Where an output shaft leaves its gear housing, a gap stays open between the last bearing and the lever on the shaft. Fill it, and keep dust and fingers out.

Distances run outward along the shaft from the bearing's face, at 0:
- The shaft is 20 mm across and turns less than once a minute.
- The bearing's inner ring is 23.8 mm across its face. Only this ring may be touched.
- The housing's cover has a 24 mm hole; its outer face lies at 4.5 mm. Beyond 17 mm radius a rib stands 0.7 mm above that face.
- The lever's face lies at 15.5 mm. It is held by the shaft, so it does not press on this piece.
- No lubrication after assembly, and no squeak beside a patient's ear.
- Regular wiping with disinfectant.

1,200 a year.

I turn one stepped ring from acetal bar. It runs quietly and dry if it ever brushes the cover, and 1,200 simple rings a year do not call for a mould.

The ring is 15.3 ± 0.1 mm long, in a space of 15.5 mm from bearing to lever, which leaves 0.1 to 0.3 mm free. A ring of the full 15.5 mm would have no play: turned 0.1 mm too long, it would hold the lever 0.1 mm off its seat on the shaft or be squeezed against the bearing. Its bore of 20.1 mm slips over the shaft, and it turns with it.

The inner end is a neck of 23 mm. That is smaller than the bearing's inner ring, so it cannot rub on the outer one, and it leaves 0.5 mm all round in the cover's hole. At 4.9 mm the ring widens to a flange of 33 mm, which lies 0.4 mm off the cover, or up to 0.7 mm if the ring slides out to the lever. The flange overlaps the hole by 4.5 mm on each side, so dirt has to turn two corners. At 16.5 mm radius it stays 0.5 mm inside the raised rib.

The rest, up to the lever, is 27 mm across. The gap is a close one, not a seal: it keeps out dust and a damp cloth, not a jet.

The part in CadQuery (millimetres):

```python
"""Hub collar. z runs outward along the shaft from the middle of the housing; the bearing's face, the brief's 0, is at z = 28.5."""

import cadquery as cq

LEAD_IN = 0.5
CASE_HALF = 33
HUB_D = 33
HUB_NECK = 23
HUB_FACE = 44
HUB_PLAY = 0.2  # free toward the lever; the ring is turned to 15.3 +/- 0.1 long
GAP = 21.5
PLATE_T = 8
SHAFT_D = 20
PLATE_OUT = GAP + PLATE_T

start = PLATE_OUT - 1
neck_end = CASE_HALF + 0.4
flange_end = CASE_HALF + 4
inside = SHAFT_D + 0.1

neck = (
    cq.Workplane("XY", origin=(0, 0, start))
    .circle(HUB_NECK / 2)
    .extrude(neck_end - start)
    .faces("<Z")
    .edges()
    .chamfer(LEAD_IN)
)
flange = (
    cq.Workplane("XY", origin=(0, 0, neck_end))
    .circle(HUB_D / 2)
    .extrude(flange_end - neck_end)
    .edges("%CIRCLE")
    .chamfer(LEAD_IN)
)
nose = (
    cq.Workplane("XY", origin=(0, 0, flange_end))
    .circle(27 / 2)
    .extrude(HUB_FACE - HUB_PLAY - flange_end)
    .faces(">Z")
    .edges()
    .chamfer(LEAD_IN)
)

# The bore's mouths have a lead-in.
result = (
    neck.union(flange)
    .union(nose)
    .faces(">Z")
    .workplane(origin=(0, 0, 0))
    .hole(inside)
    .edges(cq.selectors.RadiusNthSelector(0))
    .chamfer(0.3)
)
```
